Inside a collet chuck, a screw sets how deep the tool's 10 mm shank goes. Its front face, on which the shank stands, is the datum.

It runs in an M12 x 1.75 thread, 32.7 mm long, and is put in through a 13.5 mm bore from the front. As the user adjusts it over 13.7 mm, the thread's front end lies between 0.3 and 14 mm behind the datum. The user turns it with a 5 mm hexagon key through the collet, or from the rear with a long one.

A friction plug, 3.1 mm across and 3 mm long, is pressed into its side with 0.1 mm of interference. The plug's tip must lie 5.8 mm from the axis and always face the thread.

Coolant at 80 bar has to pass through to ducts in the shank's end, by a way at least 3 mm wide. Tightening the chuck can press the shank back with about 10 kN. Quantity: 3,000 a year.

The length follows from the forward setting, where the first 14 mm stand clear of the thread: 30 mm leaves 16 mm engaged. The plug's pocket sits 18 mm back, so it still faces the thread there. It is 3 mm across with a flat floor 2.8 mm from the axis, which puts a 3 mm plug's tip at 5.8 mm.

A 4 mm hole carries the coolant and leaves 0.8 mm under the pocket. Each end has a hexagon socket 5.1 mm across flats and 6 mm deep, over a hole drilled to 8 mm so that the broach's chips have somewhere to go. The mouth opens to 6.5 mm to lead the key in and uncover the shank's ducts.

The shank bears on a ring from 6.5 to 9.6 mm across: 10 kN / 39 mm² is about 255 MPa. Heat-treated 42CrMo4 bar carries that without further hardening, so the screw is turned, threaded, broached and blackened.

The part in FreeCAD (millimetres):

```python
"""Stop screw."""

import FreeCAD as App
import Part
from FreeCAD import Vector
from math import cos, pi, radians, sin, tan

DRILL_POINT = 140
STOP_D = 12
STOP_L = 30
STOP_CHAMFER = 1.2
KEY_AF, KEY_DEPTH, KEY_HOLE_DEPTH = 5.1, 6, 8  # each end takes a 5 mm key
KEY_MOUTH_D = 6.5  # leads the key in, and uncovers the ducts in a drill's end
COOLANT_D = 4
POCKET_D, POCKET_FLOOR, POCKET_Z = 3, 2.8, -18
POINT_SLOPE = 1 / tan(radians(DRILL_POINT / 2))

r, key, hole, mouth = STOP_D / 2, KEY_AF / 2, COOLANT_D / 2, KEY_MOUTH_D / 2

# Front half of the threaded plug, drilled through for the coolant
points = [(mouth, 0), (r - STOP_CHAMFER, 0), (r, -STOP_CHAMFER), (r, -STOP_L / 2), (hole, -STOP_L / 2),
          (hole, -KEY_HOLE_DEPTH - (key - hole) * POINT_SLOPE), (key, -KEY_HOLE_DEPTH), (key, key - mouth)]
profile = Part.makePolygon([Vector(x, 0, z) for x, z in points + points[:1]])
half = Part.Face(profile).revolve(Vector(0, 0, 0), Vector(0, 0, 1), 360)

# Sockets for an ISO 2936 hexagon key, put in through the collet, or for a long one from the rear
corner = key / cos(pi / 6)
corners = [Vector(corner * cos(i * pi / 3), corner * sin(i * pi / 3), 0) for i in range(6)]
hexagon = Part.Face(Part.makePolygon(corners + corners[:1]))
half = half.cut(hexagon.extrude(Vector(0, 0, -KEY_DEPTH)))
screw = half.fuse(half.mirror(Vector(0, 0, -STOP_L / 2), Vector(0, 0, 1))).removeSplitter()

# Pocket for the locking plug
screw = screw.cut(Part.makeCylinder(POCKET_D / 2, r, Vector(POCKET_FLOOR, 0, POCKET_Z), Vector(1, 0, 0)))

result = screw
Part.show(result)
```
